In a walking robot's ankle, the foot rolls 15° each way about a pin held in two aluminium lugs. Measured along the axis from the rear face of the heel lug, that lug runs from 0 to 13 mm and the front lug from 47 to 55; both are bored 8.0 mm. Between them sits a steel cross with two plain bushes, 7.99 to 8.055 mm in bore, at 14 to 22 mm and 38 to 46 mm. Standing on the toes at full motor torque, the cross presses on the pin with 2.3 kN, centred 32 mm from the datum. The pin goes in from the heel, must not turn or creep in the lugs, and should come out for repair. Two feet a robot, at 1,000 robots a year, make 2,000 pins.

Taken as a beam between the lugs' middles, the pin sees 12 N m at the front bush. At 8 mm diameter that bends it with 240 MPa, which hardened 42CrMo4 bears easily. The bushes need a hard, smooth surface, so it is turned, hardened and ground.

The pin is 55 mm long and ends flush with both lugs. If it were a press fit all along, it would have to be forced through the heel lug, both bushes and the front lug, and would scrape the bushes. So only the last 13 mm, which end up in the heel lug, grow to 8.02 mm and press in. The other 42 mm are 7.98 mm: they slide through the heel lug, run in the bushes and enter the front lug with a slip fit.

Both ends are tapered over 0.5 mm: the front one to find the bores on the way in, the heel one only to break the edge. For repair the pin is driven out backward, with a punch on its front end, as its thick end would scrape the bushes on the way forward.

The press fit starts with a lead-in: over the first 1 mm of those 13, the pin is ground to a taper from 7.98 to 8.02 mm. A square step there would overlap the aluminium bore by 0.01 mm all round, and its hard edge could shave the bore and loosen the grip. Between the lead-in and the heel end's taper, 11.5 mm keep the full 8.02 mm.

The part in build123d (millimetres):

```python
"""Roll pin. Its z axis points to the heel: the heel lug's rear face, the brief's datum, lies at z = 32, and the pin's front end at z = -23."""

from build123d import *

PIN_FIT = 0.02


def turned(*corners, mode=Mode.ADD):
    """Revolves a section, given as (diameter, z) corners, about z."""
    return revolve(Face(Wire.make_polygon([(d / 2, 0, z) for d, z in corners])), Axis.Z, mode=mode)


ANKLE_PIN = 8
JOURNAL = ANKLE_PIN - 0.02  # f7
ROLL_LUGS = (-32, -19, 15, 23)


def stepped_pin(low, high, seat):
    """Only the end that goes in last has the size of the press fit, behind a lead-in 1 mm long."""
    press = ANKLE_PIN + PIN_FIT
    turned((0, low), (JOURNAL - 1, low), (JOURNAL, low + 0.5), (JOURNAL, high - seat), (press, high - seat + 1), (press, high - 0.5), (press - 1, high), (0, high))


with BuildPart() as p:
    stepped_pin(-ROLL_LUGS[3], -ROLL_LUGS[0], ROLL_LUGS[1] - ROLL_LUGS[0])

result = p.part
```
